One shaft joins the motor, crank and cooling fan of a diaphragm pump running at 1,400 rpm. The datum is the front face of the front bearing.

In front of it:
- crank eccentric, 12 mm bore, from 7 to 33 mm, held by an M6 set screw at 27 mm; it needs a stop at 7 mm
- fan, with a 12.1 mm D-shaped bore whose flat is 5.05 mm off the axis; its floor seats on the shaft's end at 51 mm, under an M4 screw

Behind it:
- front bearing 6202, 15 mm bore, 11 mm wide
- rotor, 17 mm bore, from 17 to 72 mm, pressed on from the rear
- rear bearing 6201, 12 mm bore, from 79 to 89 mm

The connecting rod pulls with up to 350 N, 13 mm in front of the datum. Torque peaks at 0.8 N m. The air gap round the rotor is 0.3 mm, so the seats must run true to each other. Yearly need: 10,000.

Bending is worst at the middle of the front bearing: 350 N × 18.5 mm on a 15 mm section gives about 20 MPa. Strength is no problem for C45, so the neighbours' bores set the diameters.

I turn the shaft from bar, 140 mm long, and grind its four seats between 60° centres left in both ends, which keeps them true to one axis. The diameters climb from both ends to an 18.5 mm collar. The front bearing stops against one side of it and the rotor against the other. A 14.6 mm step stops the eccentric, and a 16 mm one stops the rear bearing.

The rotor seat is 17.025 mm for a press fit, with a 2 mm cone to lead the rotor on. Both bearing seats are 0.01 mm over size. The eccentric's seat is 11.98 mm, so it slides on by hand. One flat, 5 mm off the axis and 32 mm long, serves both the fan and the set screw. The front end is tapped M4.

CAD program (build123d, mm):

```python
"""Shaft. z = 0 is its front end and z runs to the rear; the brief's datum, the front bearing's front face, lies at z = 51.
Names that end in _X are places along the pump, where the shaft's front end is at 20."""

import math
from build123d import *

HEAD_X = 58
ROD_BEARING, FRONT_BEARING, REAR_BEARING = (25, 47, 12), (15, 35, 11), (12, 32, 10)  # 6005, 6202, 6201
JOURNAL_X = HEAD_X - ROD_BEARING[2] / 2
SHAFT_X, SHAFT_D, FLAT = 20, 12, 5
STACK_X = 88
STACK_L = 55
ROTOR_BORE = 17
FRONT_BEARING_X = 71
REAR_BEARING_X = 150
UP, DOWN = (Align.CENTER, Align.CENTER, Align.MIN), (Align.CENTER, Align.CENTER, Align.MAX)
CUT = Mode.SUBTRACT


def turned(*points):
    """A body of revolution about z through (r, z) points; a third number rounds that corner."""
    with BuildPart() as body:
        with BuildSketch(Plane.XZ) as section:
            Polygon(*[p[:2] for p in points], align=None)
            for r, z, radius in (p for p in points if len(p) == 3):
                fillet(section.vertices().sort_by_distance((r, z, 0))[0], radius)
        revolve(axis=Axis.Z)
    return body.part


def drilled(d, depth, thread=0, tapped=0):
    """A drilled hole down from z = 0, with its point, and its thread at the major diameter."""
    mouth = [(thread / 2, 0), (thread / 2, -tapped), (d / 2, -tapped)] if thread else [(d / 2, 0)]
    return turned((0, 0), *mouth, (d / 2, -depth), (0, -depth - 0.3 * d))


M4_FAN = (3.3, 12, 4, 9.5)
SHAFT_STEPS = [(d, x - SHAFT_X) for d, x in (
    (SHAFT_D - 0.02, JOURNAL_X + ROD_BEARING[2]), (14.6, FRONT_BEARING_X), (FRONT_BEARING[0] + 0.01, FRONT_BEARING_X + FRONT_BEARING[2]), (18.5, STACK_X),
    (ROTOR_BORE + 0.025, STACK_X + STACK_L), (16, REAR_BEARING_X), (REAR_BEARING[0] + 0.01, REAR_BEARING_X + REAR_BEARING[2]))]
SHAFT_L, FLAT_L, CENTRE_D, ROTOR_LEAD = SHAFT_STEPS[-1][1], JOURNAL_X - SHAFT_X, 5, 2
CENTRE_DEPTH = CENTRE_D / 2 / math.tan(math.radians(30))

with BuildPart() as shaft:
    for (d, end), start in zip(SHAFT_STEPS, [0] + [z for _, z in SHAFT_STEPS]):
        with Locations((0, 0, start)):
            Cylinder(d / 2, end - start, align=UP)
    with Locations((0, 0, SHAFT_STEPS[4][1])):  # leads the rotor onto its seat
        Cone(SHAFT_STEPS[4][0] / 2, SHAFT_STEPS[5][0] / 2, ROTOR_LEAD, align=UP)
    ends = shaft.edges().filter_by(GeomType.CIRCLE).group_by(Axis.Z)
    chamfer(ends[0] + ends[-1], 0.5)
    with Locations((-FLAT, 0, 0)):
        Box(2, SHAFT_D, FLAT_L, align=(Align.MAX, Align.CENTER, Align.MIN), mode=CUT)
    add(drilled(*M4_FAN), rotation=(180, 0, 0), mode=CUT)
    with Locations(Location((0, 0, 0), (180, 0, 0)), (0, 0, SHAFT_L)):  # 60 degree centres
        Cone(0, CENTRE_D / 2, CENTRE_DEPTH, align=DOWN, mode=CUT)

result = shaft.part
```
